Something has to anchor the outer end of the hairspring in a dial movement. The spring ends in an open loop, 2.6 mm inside and 270° round, which is dropped over the anchor during assembly and lifted off for service. The strip is 0.5 mm wide and lies between 0.55 and 1.05 mm above a brass bridge.

The bridge is 1 mm thick and has a 2.1 mm hole, opened at 90° to 3.1 mm on its far face. Nothing may project there. A wheel turns 1.5 mm above the bridge, right over the anchor. The spring pulls with less than 0.1 N, always the same way, and the anchor must never work loose. The case is dry and closed. One per movement, 2,000 a year.

The post is 2.6 mm across, to fill the loop, and 1.2 mm high. That stands 0.15 mm above the strip, enough to keep the loop on, and leaves 0.3 mm under the wheel.

A screw would need a head or a nut in a place with no height for either. Instead a 2 mm foot goes through the bridge and is riveted into the countersink, where it spreads to 3.1 mm and finishes flush. The step from 2.6 to 2 mm seats on the bridge's front face, so the bridge is gripped from both sides.

Riveting decides the material: C260 brass is ductile enough to spread without cracking. The blank is turned from bar, and its foot is closed in the bridge before any jewels are fitted.

The part in FreeCAD (millimetres):

```python
"""Hairspring stud."""

import FreeCAD as App
import Part
from FreeCAD import Vector

RIVET_D = 2
RIVET_HEAD = 3.1
BRIDGE_T = 1
ARBOR_D = 2.6


def riveted(plate_t, *steps):
    """A stepped stud that stands on a plate, with its foot riveted into a countersink beneath."""
    head_h = (RIVET_HEAD - RIVET_D) / 2
    stud = Part.makeCone(RIVET_HEAD / 2, RIVET_D / 2, head_h, Vector(0, 0, -plate_t))
    z = -plate_t + head_h
    # each step is (diameter, height at which it ends)
    for d, end in ((RIVET_D, 0), *steps):
        stud = stud.fuse(Part.makeCylinder(d / 2, end - z, Vector(0, 0, z)))
        z = end
    return stud.removeSplitter()


result = riveted(BRIDGE_T, (ARBOR_D, 1.2))
Part.show(result)
```
